A spring-loaded hand sleeve on a tapping chuck must not fly off the front. Design the part that stops it.

Heights count from the spindle shoulder that your part seats on. The spindle has an M40 x 1 thread up to 8, then a 38.8 rim up to 14, where a tap adapter's flange sits. Two lugs under that flange, 41 across, reach down to 9 and must pass freely.

The sleeve's 47.8 mouth slides over your part. Inside it a step, narrowing to 45.3, comes up against your rear face with about 35 N. Pushed fully back, the sleeve's front edge stands at 6.5.

It must be possible to tighten the part in place, with the sleeve already fitted. It meets coolant and chips. 1,500 a year.

Only a light spring load acts here, so heat-treated 42CrMo4 tube is strong enough without further hardening. Thread and stop face are cut in one chucking, which keeps them square to each other, and the ring is blackened.

It is 13 long, 1 short of the adapter's flange, so the flange seats on the spindle and not on the ring. The M40 x 1 thread takes the first 8. The last 5 are counterbored to 41.5, which clears the 41 lugs.

The outside is 47.5, which clears the sleeve's mouth by 0.15 all round. After its chamfer the rear face still reaches 0.8 beyond the edge of the sleeve's 45.3 bore, so the step lands on it.

For tightening, a blind hole 2.6 across and 2 deep takes a pin spanner. It is centred at height 8, so its lower edge is at 6.7, and the sleeve bares it when pushed fully back. Thread locker on the M40 x 1 thread then keeps the ring from working loose as the tapping spindle reverses. The front edge has a 1.5 bevel.

CAD program (build123d, mm):

```python
"""Stop ring, built forward from its rear face at 0.

Sizes ending in _Z count from the gauge line of the chuck's taper, 118 behind the spindle shoulder.
"""

from build123d import *

EDGE = 0.3
LUG_ROOM_D = 41.5
NOTCH_DEPTH = 6
FACE_Z = 132
RING_D, RING_FACE_Z, BEVEL = 47.5, 131, 1.5
RING_Z = 118
RING_M = 40
HOOK_D, HOOK_DEPTH, HOOK_Z = 2.6, 2, 126  # for a pin spanner, bared by pushing the sleeve back
RING_L = RING_FACE_Z - RING_Z
RING_THREAD_L = FACE_Z - NOTCH_DEPTH - RING_Z


def rims(part, *places):
    """The round edges at the given (diameter, z)."""
    return [e for e in part.edges().filter_by(GeomType.CIRCLE)
            if any(abs(2 * e.radius - d) + (e.arc_center - Vector(0, 0, z)).length < 0.01 for d, z in places)]


UP = (Align.CENTER, Align.CENTER, Align.MIN)

with BuildPart() as ring:
    Cylinder(RING_D / 2, RING_L, align=UP)
    with Locations((0, 0, RING_L)):
        CounterBoreHole(RING_M / 2, LUG_ROOM_D / 2, RING_L - RING_THREAD_L)
    chamfer(rims(ring, (RING_D, RING_L)), BEVEL)
    chamfer(rims(ring, (RING_D, 0)), EDGE)
    with Locations(Plane.YZ.offset(RING_D / 2) * Pos(0, HOOK_Z - RING_Z)):
        Hole(HOOK_D / 2, HOOK_DEPTH)

result = ring.part
```
